Design the deck between a mobile robot's chassis and its conveyor walls. From its centre, x runs lengthwise. Two steel strips carry it at y = ±137 to ±204 over x = ±385, widening to ±230 beyond x = ±320; they have M10 threads at y = ±148, x = 0, ±250 and ±370, and 8 mm spring pins at (125, 148) and (-125, -148). Four post feet stand on it, each pressing with 3.3 kN at (±377, ±187). Their M10 bolts share the threads at x = ±370, their M6 screws come at (±430, ±148) and (±430, ±227), and an 8 mm pin locates each at (±404, ±227). Cable bundles rise at (425, 0) and (-425, 0), in grommets for 40 mm holes. Electrics to be serviced lie below, around x = ±200, within y = ±136; rollers turn 39 mm above the deck. The body is 950 x 650 mm with 100 mm corners. Carriers drip. 60 a year.

The posts stand over the strips, so the deck is mostly clamped between them and hardly bends. What sets its thickness is the outer M6 screws, which have no steel strip below: 6 mm of S235 gives them one diameter of thread. With its openings it weighs about 23 kg, and 10 mm plate would weigh 38.

It is one laser-cut plate, 947 x 647 mm, just inside the body's outline. Ten 11 mm holes pass the M10 bolts. The four holes for the walls' pins are drilled to 8 mm, because they set the distance between the walls. Those over the strips' pins are 8.5 mm, since a spring pin opens again above its own hole. Such a pin is a slotted tube, and left open it would let drips run through its 5 mm bore, down beside the electrics. So both pins, and the gaps round them, are filled with silicone sealant once the deck is bolted down.

Two openings of 240 x 250 mm give access to the electrics and leave a 160 mm bridge between them. Each has four M5 threads round it for a flat lid with a gasket, low enough to slide out under the rollers.

The model, in build123d:

```python
"""Deck plate."""

from build123d import *

HALF_L, HALF_W, CORNER_R = 475, 325, 100
SHEET_T = 1.5
CLEAR = {3: 3.4, 4: 4.5, 5: 5.5, 6: 6.6, 8: 9, 10: 11}  # clearance holes, ISO 273
DECK_T = 6
DECK_SCREW_Y, DECK_SCREWS, DOWEL_X, DOWEL_D = 148, (-250, 0, 250), 125, 8
HATCH_X = 200
HATCHWAY = (240, 250)
HATCH_SCREWS = (128, 80)
HARNESS_X, HARNESS_HOLE = 425, 40
WALL_X = 352
POST_Y = 187.5
FOOT_BOLT_IN = 18
FOOT_BOLT_OUT = 78
FOOT_BOLT_Y, FOOT_DOWEL_X = POST_Y - DECK_SCREW_Y, 52
SIDES = (-1, 1)  # left, right


def quad(x, y):
    return [(i * x, j * y) for i in SIDES for j in SIDES]


def pair(x, y):
    """A point and its twin half a turn round."""
    return [(-x, -y), (x, y)]


WALL_DOWELS = quad(WALL_X + FOOT_DOWEL_X, POST_Y + FOOT_BOLT_Y)


def holes(d, places):
    """Round holes in the sketch at hand. Those of 5 and 6 mm are tapped, the others plain."""
    with Locations(*places):
        Circle(d / 2, mode=Mode.SUBTRACT)


def plan(inset):
    """The robot's plan outline, drawn in by inset."""
    RectangleRounded(2 * (HALF_L - inset), 2 * (HALF_W - inset), CORNER_R - inset)


FOOT_SCREWS = [p for k in SIDES for p in quad(WALL_X + FOOT_BOLT_OUT, POST_Y + k * FOOT_BOLT_Y)]

with BuildPart() as deck:
    with BuildSketch():
        plan(SHEET_T)
        holes(CLEAR[10], [(x, j * DECK_SCREW_Y) for x in DECK_SCREWS for j in SIDES] + quad(WALL_X + FOOT_BOLT_IN, DECK_SCREW_Y))
        holes(6, FOOT_SCREWS)
        holes(DOWEL_D + 0.5, pair(DOWEL_X, DECK_SCREW_Y))  # filled with sealant, as are the pins in them
        holes(DOWEL_D, WALL_DOWELS)
        holes(HARNESS_HOLE, pair(HARNESS_X, 0))
        with Locations(*pair(HATCH_X, 0)):
            RectangleRounded(*HATCHWAY, 15, mode=Mode.SUBTRACT)
            holes(5, quad(*HATCH_SCREWS))
    extrude(amount=DECK_T)

result = deck.part
```
